An encoder's round circuit board, 60 mm across and 1.6 thick, has to be held above a turning glass disc 42 mm across. Heights are from the metal floor on which this part stands, in a seat 62 mm across and 5 deep. The disc's top is at 10.5 mm; the board's sensors hang 1 mm below it and read over a 2 mm gap. M3 screws go through the board into the floor at radius 26, at 90°, 210° and 330°. Two 2 mm holes in the board, at radius 28, 30° and 150°, set its angle. The place is dry but warm; 3,000 a year.

The height follows from the gap: 10.5 + 2 + 1 = 13.5 mm. Glass-filled PBT holds that size when warm, and one moulding combines ring, posts and pegs.

The ring is 61.8 mm outside, 0.1 mm free all round in its seat, with a 1.8 mm wall and 0.6° of draft. Three 8.4 mm posts carry the board right at its screws, so tightening cannot bend it. They stay at least 0.8 mm from the disc's edge.

Two 1.9 mm pegs rise 2.1 mm, through the board and 0.5 mm beyond, with a chamfer to find the holes. There are two of them and three screws, so the board cannot go on turned by 120°.

A flat behind one post lies 0.7 mm inside the seat's wall. The moulding gate is there, and what is left of it cannot push the carrier off centre.

The part in CadQuery (millimetres):

```python
"""Board carrier."""

from math import cos, radians, sin, tan
import cadquery as cq


def polar(radius, angle):
    return radius * cos(radians(angle)), radius * sin(radians(angle))


def around(radius, angles):
    return [polar(radius, angle) for angle in angles]


def spread(count, first=0):
    return [first + 360 * k / count for k in range(count)]


CLEAR = {2.5: 2.9, 3: 3.4, 4: 4.5, 5: 5.5, 6: 6.6, 8: 9.0}
LEAD_IN = 0.5
CARRIER_SEAT_D = 62
BOARD_HOLES = around(26, spread(3, 90))
CARRIER_H = 13.5
CARRIER_WALL = 1.8
POST_D = 8.4
BOARD_T = 1.6
PEGS, PEG_D, PEG_BOSS_D, PEG_PLAY = around(28, (30, 150)), 2, 3.2, 0.1


def circles(places, d, z=0):
    return cq.Workplane("XY", origin=(0, 0, z)).pushPoints(places).circle(d / 2)


def lean(angle, length):
    return length * tan(radians(angle))


CARRIER_R, CARRIER_DRAFT = CARRIER_SEAT_D / 2 - 0.1, 0.6
GATE_FLAT = CARRIER_SEAT_D / 2 - 0.7  # a flat behind one post keeps the gate's vestige clear of the seat

slope = lean(CARRIER_DRAFT, CARRIER_H)
gate = (
    cq.Workplane("YZ")
    .polyline([(GATE_FLAT, 0), (CARRIER_R + 1, 0), (CARRIER_R + 1, CARRIER_H), (GATE_FLAT - slope, CARRIER_H)])
    .close()
    .extrude(POST_D * 2, both=True)
)

carrier = (
    cq.Workplane("XZ")
    .polyline([(CARRIER_R, 0), (CARRIER_R - slope, CARRIER_H), (CARRIER_R - CARRIER_WALL + slope, CARRIER_H), (CARRIER_R - CARRIER_WALL, 0)])
    .close()
    .revolve(360, (0, 0, 0), (0, 1, 0))
    .union(circles(BOARD_HOLES, POST_D).extrude(CARRIER_H, taper=CARRIER_DRAFT))
    .union(circles(PEGS, PEG_BOSS_D).extrude(CARRIER_H, taper=CARRIER_DRAFT))
    .edges("%BSPLINE")
    .fillet(CARRIER_WALL / 3)
    .cut(circles(BOARD_HOLES, CLEAR[3]).extrude(CARRIER_H, taper=-CARRIER_DRAFT))
    .cut(gate)
    .union(circles(PEGS, PEG_D - PEG_PLAY, CARRIER_H).extrude(BOARD_T + LEAD_IN))
    .faces(">Z")
    .edges()
    .chamfer(0.3)
)

result = carrier
```
